Please design the shaft of a stepper motor, 20,000 a year. Measure from the mounting face, minus to the rear.

- Output: 14 h6 to +37, with a 5 x 5 x 25 key sunk 3, ending 0.5 from the tip.
- Bearings, bore 17 x 12 wide: -3 to -15 and -100 to -112. They want shoulders of 21.2 or more on their inner sides.
- Rotor: four steel packs, bore 23, and two magnet rings, bore 23.2, from -20 to -97. Each pack has a tab 3.98 wide, whose tip is 9.3 from the axis. The magnets work along the shaft, which must not short them.
- Encoder hub: bore 8, 8.5 long, against a shoulder at -124.8. An M3 screw bears on it 5.4 behind the shoulder.
- Holes to pass: 19 at the front, 14 at the rear.

Loads: 220 N sideways at +24, 60 N inwards, 8.5 N m.

Since the magnets would short through a magnetic core, the shaft is stainless 303, turned from bar and ground on its fits.

The weakest place is the inner end of the key's slot, taken as an 11 mm bar. There 220 N on a 12.5 mm lever gives 21 MPa and 8.5 N m gives 33: 60 MPa combined, so the standard end is strong enough.

A 25 mm collar stops both the front bearing and the rotor. The core is knurled and ground to 23.06, which grips the packs by 0.06 while the magnets slide over. A 4 mm keyway, its floor 9 from the axis, takes the tabs. Behind the packs the core drops to 22.9 and forms the rear bearing's shoulder.

The journals are 17.005. A 12 mm step passes the rear hole, and a 7.98 tail takes the hub, with a flat 3.5 from the axis for its screw. Grooves 0.3 deep at four shoulders let the wheel run out. Both keyways and the flat face the same way.

For grinding, both ends have 60° centres, 3.35 wide over a 1.6 pilot hole and 4 deep in all. In a plain 90° cone, 3 wide, a 60° point touches bottom with 0.6 of play all round at the mouth, and doesn't locate the shaft. Here it bears on the cone, and its tip, at most 2.9 deep, hangs free in the pilot hole.

The model, in CadQuery:

```python
"""Shaft."""

import cadquery as cq

BELL_L = 17
STACK_L = 84
WALL = 3
Z_STACK_FRONT = -BELL_L
Z_STACK_REAR = Z_STACK_FRONT - STACK_L
Z_SEAM = Z_STACK_REAR - BELL_L
M3 = 3
SPIGOT_L = 1.5
BEARING_BORE = 17
BEARING_W = 12
SEAT_RELIEF = 0.5
WAVE_ROOM = 3
Z_FRONT_BEARING = -WALL - BEARING_W
Z_REAR_BEARING = Z_SEAM + WALL + WAVE_ROOM
SHEET = 0.5  # the rotor's steel packs, here called cups, are built of such sheets
CUP_SHEETS = 35
MAGNET_T = 3.5
CUP_L = CUP_SHEETS * SHEET
ROTOR_L = 4 * CUP_L + 2 * MAGNET_T
Z_ROTOR_FRONT = Z_STACK_FRONT - SPIGOT_L - 1.5
CORE_KEYWAY_W = 4
CORE_KEYWAY_FLOOR = 9
BOARD_T = 1.6
SHAFT_D, SHAFT_OUT, SHAFT_CHAMFER, CENTRE_D = 14, 37, 0.5, 3.35
CENTRE_PILOT_D, CENTRE_DEPTH = 1.6, 4  # the pilot hole keeps the grinding machine's point off the bottom
KEY_W, KEY_L, KEY_SINK, KEY_SETBACK = 5, 25, 3, 0.5
KEYWAY_W = KEY_W - 0.03  # P9
JOURNAL_D = BEARING_BORE + 0.005  # k5
COLLAR_D, CORE_D, KNURL_GRIP = 25, 23, 0.06  # a 6203 wants shoulders of 21.2 or more; the knurl's crests are ground to size
STEP_D, TAIL_D, TAIL_PLAY, TAIL_FLAT = 12, 8, 0.02, 3.5
GROOVE_W, GROOVE_DEPTH = 1.5, 0.3  # grinding reliefs
Z_JOURNAL_FRONT = -WALL + SEAT_RELIEF
Z_JOURNAL_REAR = Z_REAR_BEARING - SEAT_RELIEF
Z_REAR_SHOULDER = Z_REAR_BEARING + BEARING_W
POST_H = 3
SENSOR_SIZE = (4, 5.1, 1.6)
SENSOR_GAP = 1.8
WHEEL_T = 0.3
WHEEL_HUB_L = 8.5
WHEEL_PILOT_L = 1.5
SET_SCREW_AT = 5.4
Z_BOARD = Z_SEAM - POST_H
Z_WHEEL = Z_BOARD - BOARD_T - SENSOR_SIZE[2] - SENSOR_GAP
Z_TAIL_STEP = Z_WHEEL - WHEEL_T + WHEEL_PILOT_L
Z_TAIL_END = Z_TAIL_STEP - WHEEL_HUB_L


def shaft_steps():
    """(diameter, front z, back z) from the output end to the encoder's tail."""
    knurl_end = Z_ROTOR_FRONT - ROTOR_L
    return [(SHAFT_D, SHAFT_OUT, Z_JOURNAL_FRONT), (JOURNAL_D, Z_JOURNAL_FRONT, Z_FRONT_BEARING), (COLLAR_D, Z_FRONT_BEARING, Z_ROTOR_FRONT),
            (CORE_D + KNURL_GRIP, Z_ROTOR_FRONT, knurl_end), (CORE_D - 0.1, knurl_end, Z_REAR_SHOULDER), (JOURNAL_D, Z_REAR_SHOULDER, Z_JOURNAL_REAR),
            (STEP_D, Z_JOURNAL_REAR, Z_TAIL_STEP), (TAIL_D - TAIL_PLAY, Z_TAIL_STEP, Z_TAIL_END)]


SHAFT_GROOVES = [(JOURNAL_D, Z_FRONT_BEARING), (CORE_D, Z_ROTOR_FRONT - GROOVE_W), (JOURNAL_D, Z_REAR_SHOULDER - GROOVE_W), (TAIL_D, Z_TAIL_STEP - GROOVE_W)]
# A 60-degree centre, from the drill's tip to the mouth: (radius, depth)
CENTRE = [(0, CENTRE_DEPTH), (CENTRE_PILOT_D / 2, CENTRE_DEPTH - CENTRE_PILOT_D / 2 / 3 ** 0.5),
          (CENTRE_PILOT_D / 2, (CENTRE_D - CENTRE_PILOT_D) / 2 * 3 ** 0.5), (CENTRE_D / 2, 0)]
KEYWAY_END = SHAFT_OUT - KEY_SETBACK - KEY_L + KEY_W / 2
TAIL_FLAT_L = WHEEL_HUB_L - SET_SCREW_AT + M3

section = [(r, SHAFT_OUT - deep) for r, deep in CENTRE]
for i, (d, front, back) in enumerate(shaft_steps()):
    # lead-ins: at the front up to the collar, at the back behind the knurl
    front_chamfer = SHAFT_CHAMFER if i < 3 else 0
    back_chamfer = SHAFT_CHAMFER if i > 3 else 0
    if front_chamfer:
        section.append((d / 2 - front_chamfer, front))
    section += [(d / 2, front - front_chamfer), (d / 2, back + back_chamfer)]
    if back_chamfer:
        section.append((d / 2 - back_chamfer, back))
section += [(r, Z_TAIL_END + deep) for r, deep in reversed(CENTRE)]

shaft = cq.Workplane("XZ").polyline(section).close().revolve(360, (0, 0), (0, 1))

grooves = (
    cq.Workplane("XZ")
    .pushPoints([(d / 2 - GROOVE_DEPTH, z) for d, z in SHAFT_GROOVES])
    .rect(1, GROOVE_W, centered=False)
    .revolve(360, (0, 0), (0, 1))
)
keyway = (
    cq.Workplane("XZ", origin=(0, SHAFT_D / 2 - KEY_SINK, KEYWAY_END + KEY_L / 2))
    .slot2D(KEY_L + KEYWAY_W, KEYWAY_W, 90)
    .extrude(-KEY_W)
)
core_keyway = (
    cq.Workplane("XZ", origin=(0, CORE_KEYWAY_FLOOR, (Z_ROTOR_FRONT + Z_REAR_SHOULDER) / 2))
    .slot2D(Z_ROTOR_FRONT - Z_REAR_SHOULDER + CORE_KEYWAY_W, CORE_KEYWAY_W, 90)
    .extrude(-CORE_KEYWAY_W)
)
tail_flat = (
    cq.Workplane("XY", origin=(0, TAIL_FLAT, Z_TAIL_END))
    .box(TAIL_D, 1, TAIL_FLAT_L, centered=(True, False, False))
)

result = shaft.cut(grooves).cut(keyway).cut(core_keyway).cut(tail_flat)
```
